Top of a computer box that hangs under a quadcopter; all that is below hangs from this piece. Datum: craft axis, x to the right as seen from the front, y rearward, z up.

- Above: a hollow neck, 31 x 36 mm outside, with M3 threads at (±11.5, ±14). Three leads of up to 2.8 mm come down through its middle and must not chafe.
- Below: 2 mm plastic walls. Side walls stand at x = ±39 and are 113 mm long, with a screw point at y = 0. End walls stand at y = ±53, with a screw point at x = 0 and two upward tabs, 10 x 2 mm, at x = ±20. Screws are M2.5.
- A 20 mm square fan sits on top at (-25, -30), with M2 holes at (-33, -38) and (-17, -22), blowing through.
- Load: 27 N down from the neck in a landing; about 14 N of pull in flight.
- One a year; keep it light.

The load comes in at the neck and leaves at the walls, so the lid is a rim with four spokes, each ending at a wall's screw. The short side spokes are 18 mm wide, the long ones 10 mm.

If the side spokes take all 27 N, each bends under 13.5 N x 23.5 mm. At 1.5 mm thickness that is 47 MPa and 0.16 mm of sag. In 2 mm ABS the sag would be over 2 mm, so the lid is metal: aluminium 7075-T6, laser-cut and anodised.

Slots of 10.3 x 2.3 mm take the end walls' tabs. Small round ears at x = ±39 put metal round the side screws. The fan has a seat of its own, joined to the rim, with a 16 mm opening. A 16 mm hole in the centre takes a rubber grommet for the leads.

The model, in CadQuery:

```python
"""Box lid. It carries all that hangs below the neck."""

import cadquery as cq

CLEAR_M2, CLEAR_M25, CLEAR_M3 = 2.4, 2.9, 3.4
BOX_W = 80
BOX_L = 113
PANEL_T = 2
END_Y = 53
TAB_W = 10
TAB_X = 20
TAB_PLAY = 0.3
LEDGE_L = 94
T_EAR = 3.5
LID_X, LID_Y, SPOKE_X, SPOKE_Y = 36.5, 50, 5, 9  # the windows leave a rim and four spokes, from the neck to the middle of each wall
FAN_AT = (-25, -30)
FAN_W = 20
FAN_PITCH = 16
NECK_W = 31
NECK_L = 36
NECK_R = 4
NECK_X, NECK_Y = NECK_W / 2 - NECK_R, NECK_L / 2 - NECK_R
PLATE_T = 1.5
PLATE_HOLE = 16
INNER_W = BOX_W - 2 * PANEL_T


def corners(x, y):
    return [(-x, -y), (x, -y), (x, y), (-x, y)]


def profile(points):
    """A closed outline as a plate; a third number rounds that corner."""
    plate = cq.Workplane("XY").polyline([p[:2] for p in points]).close().extrude(PLATE_T)
    for x, y, radius in (p for p in points if len(p) > 2):
        plate = plate.edges(cq.selectors.NearestToPointSelector((x, y, PLATE_T / 2))).fillet(radius)
    return plate


def both_sides(half):
    """The right half of an outline, and its mirror image."""
    return half + [(-x, *rest) for x, *rest in reversed(half)]


def four_sides(quarter):
    return both_sides([(x, -y, *rest) for x, y, *rest in reversed(quarter)] + quarter)


def cover():
    """The lid before its windows: ledges over the side walls, slots for the end walls' tabs, and a screw hole at the middle of each wall."""
    side = (BOX_W - PANEL_T) / 2
    plate = profile(four_sides([(BOX_W / 2, LEDGE_L / 2), (INNER_W / 2, LEDGE_L / 2, 1.2), (INNER_W / 2, BOX_L / 2, 1)]))
    ears = cq.Workplane("XY").pushPoints([(-side, 0), (side, 0)]).circle(T_EAR).extrude(PLATE_T)
    return (
        plate.union(ears)
        .faces(">Z").workplane(origin=(0, 0, 0))
        .pushPoints(corners(TAB_X, END_Y)).rect(TAB_W + TAB_PLAY, PANEL_T + TAB_PLAY).cutBlind(-PLATE_T)
        .faces(">Z").workplane(origin=(0, 0, 0))
        .pushPoints([(0, -END_Y), (0, END_Y), (-side, 0), (side, 0)]).hole(CLEAR_M25)
    )


def fan_screws():
    return [(FAN_AT[0] + s * FAN_PITCH / 2, FAN_AT[1] + s * FAN_PITCH / 2) for s in (-1, 1)]


x, y, seat = NECK_W / 2, NECK_L / 2, FAN_W / 2 + 1.5
window = [(LID_X, SPOKE_Y, 3), (LID_X, LID_Y, 5), (SPOKE_X, LID_Y, 3), (SPOKE_X, y, 3), (x, y, NECK_R), (x, SPOKE_Y, 3)]
fan_window = [(-wx, -wy, r) for wx, wy, r in window]
fan_window[1:1] = [  # the fan's seat stands out from the rim
    (-LID_X, FAN_AT[1] + seat, 2),
    (FAN_AT[0] + seat, FAN_AT[1] + seat, 3),
    (FAN_AT[0] + seat, FAN_AT[1] - seat, 3),
    (-LID_X, FAN_AT[1] - seat, 2),
]

lid = cover().cut(profile(fan_window))
for sx, sy in corners(1, 1)[1:]:
    lid = lid.cut(profile([(sx * wx, sy * wy, r) for wx, wy, r in window]))

lid = (
    lid.faces(">Z").workplane(origin=(0, 0, 0))
    .pushPoints([FAN_AT]).hole(FAN_PITCH)
    .pushPoints(corners(NECK_X, NECK_Y)).hole(CLEAR_M3)
    .pushPoints(fan_screws()).hole(CLEAR_M2)
    .pushPoints([(0, 0)]).hole(PLATE_HOLE)
)

result = lid
```
